The driven gear of a toy car, pushed onto the rear axle by a child; 20,000 a year.

Datum is the axle's shoulder, Ø3, which stops you; distances run outward from it. The axle's seat is 2.2 mm, and 2.24 mm across its knurl, for the first 2.2 mm, then 2.1 mm up to 5.4 mm. You come on over the axle's end, which is 2.04 mm across its knurl, and must not be tight there.

The pinion has 12 teeth, module 0.5, 20°, shift +0.3, addendum 1.1 and dedendum 1.6 modules, full tooth thickness. It spans -3.3 to 4.7 mm, 15.55 mm from your axis, give or take 0.16. I need a reduction of about 4.2. You and the axle float 0.4 mm each way. The deck, 4.5 mm above the axis, is open from 0.5 mm outward, and a wall stands at 7.5 mm. The floor is 17 mm below the axis; keep 3 mm off it.

Peak torque is 8.9 mN m. It shouldn't matter which way round it goes on.

A centre distance near 15.5 mm at module 0.5 leaves 62 - 12 = 50 teeth, a ratio of 4.17. The tips reach 12.9 mm, so the gear clears the floor by 4.1 mm.

Peak tooth force is 8.9 / 12.5 = 0.7 N, easy for moulded PA6 with a 3 mm face. The shift is -0.3 to suit the pinion. The teeth are equally deep and 0.16 mm thinner, so they neither jam nor lose contact as the centre distance wanders.

Both faces are alike: a 1.6 mm web, a rim, and a hub that stands out 1.2 mm on each side. Either way round, the teeth lie 1.2 to 4.2 mm from the shoulder, clear of the deck's edge with the float taken off and still within the pinion.

The 2.15 mm bore passes the axle's end with 0.11 mm to spare and is 0.05 mm tight on the seat and 0.09 mm across its knurl, which bites. The hub is 5.4 mm long, so the pilot steadies it too.

The model, in FreeCAD:

```python
"""Axle gear. z = 0 is the middle of its web."""

from math import acos, atan2, cos, degrees, pi, radians, sin, tan
import FreeCAD as App
import Part
from FreeCAD import Vector

LEAD_IN = 0.3
AXLE_Z = 17
MODULE, PRESSURE_ANGLE = 0.5, 20
GEAR_TEETH = 50
SHIFT = 0.3  # plus on the pinion, minus on the gear
GEAR_THINNING = 0.16
ADDENDUM, DEDENDUM, ROOT_FILLET = 1.1, 1.6, 0.3 * MODULE  # deep teeth: they run free and unbroken at centres from 15.35 to 15.85
GEAR_WIDTH = 3
GEAR_WEB, GEAR_RIM_R = 1.6, 10.2  # alike on both faces, so that it fits either way round
GEAR_HUB_D, GEAR_HUB_OUT = 5.6, 1.2
GEAR_HUB_LENGTH = GEAR_WIDTH + 2 * GEAR_HUB_OUT
BLEND = 0.5
PRESS = 0.05
SEAT_D = 2.2
GEAR_BORE = SEAT_D - PRESS
WHEEL_R = AXLE_Z

ORIGIN, Z_AXIS = Vector(0, 0, 0), Vector(0, 0, 1)


def polar(radius, angle):
    return Vector(radius * cos(angle), radius * sin(angle), 0)


def involute_teeth(teeth, shift, thinning):
    """A spur gear's outline with a tooth on +x."""
    alpha = radians(PRESSURE_ANGLE)
    pitch_r = MODULE * teeth / 2
    base_r, tip_r, root_r = pitch_r * cos(alpha), pitch_r + MODULE * (ADDENDUM + shift), pitch_r - MODULE * (DEDENDUM - shift)
    thickness = MODULE * (pi / 2 + 2 * shift * tan(alpha)) - thinning
    involute = lambda a: tan(a) - a
    half = lambda r: thickness / (2 * pitch_r) + involute(alpha) - involute(acos(min(base_r / r, 1)))
    radii = [root_r + (tip_r - root_r) * k / 5 for k in range(6)]
    step = 2 * pi / teeth

    curve = Part.BSplineCurve()
    curve.interpolate([polar(r, -half(r)) for r in radii])
    flank = curve.toShape()

    # the root fillet touches both the flank and the root circle
    low, high = curve.FirstParameter, curve.LastParameter
    for _ in range(50):
        u = (low + high) / 2
        point, tangent = flank.valueAt(u), flank.tangentAt(u)
        centre = point + Vector(tangent.y, -tangent.x, 0) * ROOT_FILLET
        if centre.Length < root_r + ROOT_FILLET:
            low = u
        else:
            high = u
    foot_angle = -atan2(centre.y, centre.x)
    foot = polar(root_r, -foot_angle)
    middle = centre + ((point - centre) + (foot - centre)).normalize() * ROOT_FILLET

    fillet = Part.Arc(foot, middle, point).toShape()
    flank = curve.toShape(u, curve.LastParameter)
    tip = Part.Arc(polar(tip_r, -half(tip_r)), polar(tip_r, 0), polar(tip_r, half(tip_r))).toShape()
    root = Part.Arc(polar(root_r, foot_angle), polar(root_r, step / 2), polar(root_r, step - foot_angle)).toShape()
    across = Vector(0, 1, 0)
    tooth = [fillet, flank, tip, flank.mirror(ORIGIN, across), fillet.mirror(ORIGIN, across), root]
    edges = [e.rotated(ORIGIN, Z_AXIS, degrees(k * step)) for k in range(teeth) for e in tooth]
    return Part.Face(Part.Wire(edges))


def about_z(corners):
    """A (radius, z) section, ready to revolve."""
    points = [Vector(r, 0, z) for r, z in corners]
    return Part.Face(Part.makePolygon(points + points[:1]))


def through_bore(diameter, start, end):
    """Section of a bore with a lead-in at both ends."""
    r = diameter / 2
    return about_z([(0, start), (r + LEAD_IN, start), (r, start + LEAD_IN), (r, end - LEAD_IN), (r + LEAD_IN, end), (0, end)])


hub_r, lean, face, web, end = GEAR_HUB_D / 2, 0.1, GEAR_WIDTH / 2, GEAR_WEB / 2, GEAR_HUB_LENGTH / 2
half = [(0, end), (hub_r - lean, end), (hub_r, web), (GEAR_RIM_R - lean, web), (GEAR_RIM_R, face), (WHEEL_R, face)]

outline = involute_teeth(GEAR_TEETH, -SHIFT, GEAR_THINNING)
gear = outline.extrude(Z_AXIS * GEAR_HUB_LENGTH).fuse(outline.extrude(Z_AXIS * -GEAR_HUB_LENGTH)).removeSplitter()

body = about_z(half + [(r, -z) for r, z in reversed(half)]).revolve(ORIGIN, Z_AXIS, 360)
web_edges = [e for e in body.Edges if abs(abs(e.CenterOfMass.z) - web) < 1e-6]
body = body.makeFillet(BLEND, web_edges)

gear = gear.common(body)
gear = gear.cut(through_bore(GEAR_BORE, -end, end).revolve(ORIGIN, Z_AXIS, 360))

result = gear
Part.show(result)
```
